- Lower loop round the walls of a wire dish basket. It ties the uprights together, 49 mm above the bowl's floor.
- Datum: middle of the basket's front edge, x right, y back, in mm.
- The uprights stand inside it. At this height their outer faces lie on a line with sides at x ±150.5, front y 10, back y 376 and three corners of radius 28. At the back left the line bulges with radius 116.3 about (−43.4, 308.7). A hollow of radius 161.7 leads to the back, and radius 58.3 to the left side.
- The sink's wall is 8.7 mm outside this line along the straights, and just under 6 mm at the left of the bulge.
- On each side no upright stands between y 142.8 and 262.8.
- Worst load: the basket is tipped to empty it, and 50 N of dishes press outward in the middle of that gap.
- Wet, detergent, up to 75 °C.
- Yearly need: 20,000.

Across the 120 mm gap the loop works as a beam: 50 × 120 / 4 = 1,500 N·mm. Wire of 4 mm sees 1,500 / 6.28 = 239 MPa, against a yield of 450 MPa for bright drawn stainless 304. Wire of 2.5 mm would see about 980 MPa and stay bent. The 4 mm wire also leaves 5 mm to the sink's wall along the straights, and about 2 mm at the left of the bulge.

The loop follows the uprights all round, with straight long sides. Its centre line runs 1.7 mm outside their faces, less than its own 2 mm radius. Wire and upright therefore overlap by 0.28 mm, which is the depth they sink into each other in resistance welding.

The shape is made of straights and tangent arcs in one plane, for a CNC wire bender. A TIG butt weld closes it on the front straight, away from the crossings, and the bead is dressed.

The model, in CadQuery:

```python
"""Ring."""

from math import hypot, radians, sqrt, tan
import cadquery as cq

LENGTH, SHORT_LENGTH, WIDTH, HEIGHT = 435, 386, 321, 123
FRAME_D = 4
LEAN = 5                      # walls, degrees outward
RIM_Z = HEIGHT - FRAME_D / 2
RING_Z = 49
RING_INSET = (RIM_Z - RING_Z) * tan(radians(LEAN))
PITCH = 21.7
LONG_ROW = "ABCDEDCBIJKLM"      # the basket's front-to-back wires from left to right, one letter for each shape; the bulge is centred on E
LONG_X = [(i - len(LONG_ROW) // 2) * PITCH for i in range(len(LONG_ROW))]
SIDE_X, NOSE_Y, SHORT_Y, CORNER_R = (WIDTH - FRAME_D) / 2, FRAME_D / 2, SHORT_LENGTH - FRAME_D / 2, 36
BULGE_R, HOLLOW_R, BLEND_R = 118, 160, 60      # the bulge blends into the left side just behind the last upright there
BULGE_X, BULGE_Y = LONG_X[LONG_ROW.index("E")], LENGTH - FRAME_D / 2 - BULGE_R


def outline(inset=0):
    """The shape of the bowl. An inset moves the back straight forward, so that its legs lean like the front ones."""
    side, front, back, radius = SIDE_X - inset, NOSE_Y + inset, SHORT_Y - inset, CORNER_R - inset
    bulge_y = BULGE_Y - inset

    # centres of the hollow and the blend, seen from the centre of the bulge
    hollow_dy = back + HOLLOW_R - bulge_y
    hollow_dx = sqrt((BULGE_R + HOLLOW_R) ** 2 - hollow_dy ** 2)
    blend_dx = -side + BLEND_R - BULGE_X
    blend_dy = sqrt((BULGE_R - BLEND_R) ** 2 - blend_dx ** 2)

    def on_bulge(dx, dy):
        """The point of the bulge in the direction (dx, dy) from its centre."""
        scale = BULGE_R / hypot(dx, dy)
        return BULGE_X + dx * scale, bulge_y + dy * scale

    return (
        cq.Workplane("XY")
        .moveTo(-side + radius, front)
        .lineTo(side - radius, front)
        .tangentArcPoint((side, front + radius), relative=False)
        .lineTo(side, back - radius)
        .tangentArcPoint((side - radius, back), relative=False)
        .lineTo(BULGE_X + hollow_dx, back)
        .tangentArcPoint(on_bulge(hollow_dx, hollow_dy), relative=False)
        .threePointArc((BULGE_X, bulge_y + BULGE_R), on_bulge(blend_dx, blend_dy))
        .tangentArcPoint((-side, bulge_y + blend_dy), relative=False)
        .lineTo(-side, front + radius)
        .tangentArcPoint((-side + radius, front), relative=False)
        .close()
    )


path = outline(RING_INSET)
d = FRAME_D
start = (-SIDE_X + CORNER_R, NOSE_Y + RING_INSET, 0)      # where the front straight begins

result = cq.Workplane("YZ", origin=start).circle(d / 2).sweep(path)
```
